Inner side of the gearbox in a toy robot's right boot. From the wheel's axle: forward, up; depth outward from the joint with the case; in mm.
- Motor at (29, 5): a 20 mm can with flats 15 apart front and rear, 25 long, its front at depth 6, with a 10 mm boss at its inner end.
- Three 1.5 x 14 steel pins at (17.75, 5), (14.5, 15.8) and (5.6, 8.9). Their gears start at depths 6.3, 3.3 and 0.3. The pins must stand by themselves while the case is put on.
- Axle bush 5 x 3, from depth -3.1, with the wheel just inside it. It takes 32 N when a child presses the boot down.
- The case has 3.4 mm spigots, 0.7 long, with 2 mm screws, at (40.7, 8) and (-8, 11.5).
- 2.3 mm screws into the boot pass at (30.5, 22.5) and (0, 23).
- 100,000 a year.

What sets the gears' centres belongs in one piece as far as it can, so the lid holds motor, pins and bush, and the case comes on over them. It is moulded in ABS, as a 1.3 mm plate with posts and a cradle.

The pins are pressed in 1 % tight, in 3.8 mm posts that rise to 0.15 below each gear and so also set its height. The bush sits in a 7.6 boss, pressed the same way.

The motor lies in a cradle with 0.25 of room all round at its mouth, which the draft takes down to 0.04 at the far end. Toward its far end the cradle is open above and below and grips only by the flats, which is enough to stop the can turning. A 1.3 end wall with a 10.1 hole takes its rear boss.

Case and lid won't shrink exactly alike. One spigot therefore has a round seat and the other a slot that points at it, and the 2 mm screws pass 2.4 holes. The screw lugs are 1.9 thick; the spigots' seats take 0.8 of that, which leaves 1.1 under the heads.

CAD program (FreeCAD, mm):

```python
"""Right gearcase lid. In the result outward is -x, forward -y and up +z; the wheel's axle lies at y 22, z 12, and the joint with the case at x -3."""

import math
import FreeCAD as App
import Part
from FreeCAD import Vector

CORE_DRAFT = 0.6
SHUT_OFF = 3  # the lean of a window's edge, where the core shuts on the cavity
GRIP = 2.8  # a seat or a pin that must fit is plain for this length, and drafted beyond
STRAIN = 0.01  # metal that is pressed in ABS is this share of its diameter tight
BIG = dict(d=2.3)
SMALL = dict(d=2.0, boss=4.2, seat=1.9)
LEAD_IN = 0.3  # at the mouth of each bore
SPIGOT, SPIGOT_SLOT = 0.7, 0.25  # each boss stands this far into the other half, and a slotted seat is drawn out this far each way
GEAR_PIN = (1.5, 14)
WHEEL = (22, 12)
WHEEL_H = -4.3
WHEEL_W = 8
MOTOR = (-7, 17)
MOTOR_FACE = 9
CAN_D = 20
CAN_FLATS = 15
CAN_LENGTH = 25
MODULE = 0.5
PINION_TEETH = 10
GEAR_TEETH = 35
LAST_MODULE = 0.7
AXLE_TEETH = 20
STAGE, LAST_STAGE = MODULE * (PINION_TEETH + GEAR_TEETH) / 2, LAST_MODULE * (PINION_TEETH + AXLE_TEETH) / 2
THIRD_GEAR_ANGLE = 122  # from the wheel's axle
GEAR_H = (9.3, 6.3, 3.3)
CASE_SPLIT = 3
CASE_WALL = 1.3
CASE_FLOOR = 5.3
CRADLE_RING = -6
CRADLE_SIDE = (8.85, 7.2)
CASE_SCREWS, GEARBOX_SCREWS = [(-8.5, 34.5), (22, 35)], [(-18.7, 20), (30, 23.5)]  # into the boot, and from the lid into the case
GEAR_PIN_H = (1.65, 1.65, 1)
BUSH_D = 5
BUSH_BOSS = 7.6


def tan(angle):
    return math.tan(math.radians(angle))


def tight(d):
    return d * (1 - STRAIN)


def polar(r, angle, about=(0, 0)):
    return about[0] + r * math.cos(math.radians(angle)), about[1] + r * math.sin(math.radians(angle))


def belt(circles, h):
    """The outline that a belt takes round these circles, counter-clockwise, at x = h."""
    following = circles[1:] + circles[:1]
    ways = [math.degrees(math.atan2(b[1] - a[1], b[0] - a[0]) - math.acos((a[2] - b[2]) / math.dist(a[:2], b[:2]))) for a, b in zip(circles, following)]
    edges = []
    for k, (c, d) in enumerate(zip(circles, following)):
        sweep = (ways[k] - ways[k - 1]) % 360
        edges.append(Part.Arc(*[Vector(h, *polar(c[2], ways[k - 1] + sweep * f, c)) for f in (0, 0.5, 1)]).toShape())
        edges.append(Part.makeLine(Vector(h, *polar(c[2], ways[k], c)), Vector(h, *polar(d[2], ways[k], d))))
    return Part.Wire(edges)


def slab(circles, h0, h1):
    """A prism with the outline of a belt round these circles, from x = h0 to h1."""
    return Part.Face(belt(circles, h0)).extrude(Vector(h1 - h0, 0, 0))


def motor_block(wide, high, h0, h1, draft):
    """A block about the motor's axis, this far each way at x = h0, which narrows by the draft toward h1."""
    wires = []
    for h in (h0, h1):
        by = abs(h - h0) * tan(draft)
        a, s = wide - by, high - by
        points = [Vector(h, MOTOR[0] + y, MOTOR[1] + z) for y, z in ((-a, -s), (a, -s), (a, s), (-a, s), (-a, -s))]
        wires.append(Part.makePolygon(points))
    return Part.makeLoft(wires, True, True)


def peg(at, d, h0, h1, draft):
    """A round post, d across at height h0, which narrows by the draft toward h1."""
    base, way, length = Vector(h0, *at), Vector(h1 - h0, 0, 0), abs(h1 - h0)
    if not draft:
        return Part.makeCylinder(d / 2, length, base, way)
    return Part.makeCone(d / 2, d / 2 - length * tan(draft), length, base, way)


def lead_in(at, d, mouth, way):
    """The chamfer at the mouth of a hole that runs this way from it."""
    return peg(at, d + 2 * LEAD_IN + 0.2, mouth - way * 0.1, mouth + way * (LEAD_IN + 0.15), 45)


def gripping(at, d, h0, h1, draft=CORE_DRAFT):
    """A seat or a pin that is plain from h0, and then narrows by the draft toward h1."""
    end = h0 + math.copysign(GRIP, h1 - h0)
    return peg(at, d, h0, end, 0).fuse(peg(at, d, end, h1, draft))


def spigot_seat(at, screw, datum):
    d = screw["boss"] - 0.7
    h0, h1 = CASE_SPLIT + 1, CASE_SPLIT - (SPIGOT + 0.1)
    if at == datum:
        return peg(at, d, h0, h1, 0)
    along = math.degrees(math.atan2(at[1] - datum[1], at[0] - datum[0]))
    return slab([(*polar(k * SPIGOT_SLOT, along, at), d / 2) for k in (1, -1)], h0, h1)


def screw_holes(spots, screw, datum):
    """Holes for the shanks, and, on the parting face, seats for the spigots.
    datum: the one round fit that locates two large halves; the other seats are slots that point at it, and the holes are wider, so the halves may shrink unequally."""
    floor, play = screw["seat"], 0.4
    shanks = [peg(at, screw["d"] + play, CASE_SPLIT - (floor - 2.6), CASE_SPLIT - (floor + 0.5), 0) for at in spots]
    return shanks + [spigot_seat(at, screw, datum) for at in spots]


BUSH_H = WHEEL_H + WHEEL_W / 2 + 0.2  # the face that the wheel runs against


def meeting(a, ra, b, rb):
    """The upper place that lies ra from a and rb from b."""
    d = math.dist(a, b)
    return polar(ra, math.degrees(math.atan2(b[1] - a[1], b[0] - a[0]) + math.acos((ra * ra + d * d - rb * rb) / (2 * ra * d))), a)


FIRST_GEAR, THIRD_GEAR = polar(STAGE, 0, MOTOR), polar(LAST_STAGE, THIRD_GEAR_ANGLE, WHEEL)
GEARS = [FIRST_GEAR, meeting(FIRST_GEAR, STAGE, THIRD_GEAR, STAGE), THIRD_GEAR]


def can(grow, h0, h1, draft):
    """The section of a 130 motor, grown all round."""
    flat, r = CAN_FLATS / 2 + grow, CAN_D / 2 + grow
    # the cone's seam is turned to the side, where the flats take it away
    body = peg(MOTOR, 2 * r, h0, h1, draft).rotated(Vector(0, *MOTOR), Vector(1, 0, 0), 90)
    return body.common(motor_block(flat, r + 2, h0, h1, draft))


def case_outline():
    front = MOTOR[0] - CAN_FLATS / 2 - 1.6
    return [(front + 3, CASE_FLOOR + 3, 3), (WHEEL[0] + 6, CASE_FLOOR + 3, 3), (WHEEL[0] + 1.5, WHEEL[1] + 1, 7.9), (*GEARS[2], 11), (*GEARS[1], 11), (front + 4, MOTOR[1] + 7.5, 4)]


def case_lugs(h0, h1):
    return [slab([(*at, 3.2), ((3 * at[0] + GEARS[1][0]) / 4, at[1] - 6, 4)], h0, h1) for at in CASE_SCREWS]


def gearbox_lugs(r, h0, h1):
    inward = lambda at: polar(3, math.degrees(math.atan2(GEARS[0][1] - at[1], GEARS[0][0] - at[0])), at)
    return [slab([(*at, r), (*inward(at), r - 0.5)], h0, h1) for at in GEARBOX_SCREWS]


def cradle_end():
    """The cradle's far end holds the motor by its flats; it is open above and below, between edges that lean."""
    (wide, high), end = CRADLE_SIDE, MOTOR_FACE - CAN_LENGTH - CASE_WALL
    return motor_block(wide, CAN_D, -5, end, CORE_DRAFT).common(motor_block(CAN_D, high, -5, end, SHUT_OFF))


def make_left_gearcase_lid():
    """The flat side of the gearcase, with the motor's cradle and the axle's bush. The three pins are pressed in it, and so stand true when the case comes on."""
    outside, back = CASE_SPLIT - CASE_WALL, MOTOR_FACE - CAN_LENGTH
    lid = slab(case_outline(), CASE_SPLIT, outside)
    lid = lid.multiFuse(case_lugs(CASE_SPLIT, outside) + gearbox_lugs(2.8, CASE_SPLIT, CASE_SPLIT - SMALL["seat"])).removeSplitter()
    lid = lid.multiFuse([can(1.5, outside, CRADLE_RING, CORE_DRAFT), cradle_end()]).removeSplitter()
    posts = [peg(WHEEL, BUSH_BOSS, outside, BUSH_H + 0.2, 0)]
    for at, h, foot in zip(GEARS, GEAR_H, GEAR_PIN_H):
        posts.append(peg(at, 3.8, CASE_SPLIT, h - 0.15, CORE_DRAFT))
        posts.append(peg(at, 3.8, outside, foot - 0.9, CORE_DRAFT))
    lid = lid.multiFuse(posts).removeSplitter()

    lid = lid.cut([can(0.25, CASE_SPLIT + 1, back, CORE_DRAFT)] + [gripping(at, tight(GEAR_PIN[0]), foot, 12, -CORE_DRAFT) for at, foot in zip(GEARS, GEAR_PIN_H)])
    lid = lid.cut([peg(MOTOR, 10.1, back + 1, back - 3, 0), peg(WHEEL, tight(BUSH_D), -1, CASE_SPLIT + 1, 0), lead_in(WHEEL, BUSH_D, CASE_SPLIT, -1)])
    lid = lid.cut([lead_in(at, tight(GEAR_PIN[0]), h - 0.15, -1) for at, h in zip(GEARS, GEAR_H)])
    lid = lid.cut([peg(at, BIG["d"] + 0.2, 0, 4, 0) for at in CASE_SCREWS])
    lid = lid.cut(screw_holes(GEARBOX_SCREWS, SMALL, GEARBOX_SCREWS[0]))
    return lid.removeSplitter()


result = make_left_gearcase_lid().mirror(Vector(0, 0, 0), Vector(1, 0, 0))
Part.show(result)
```
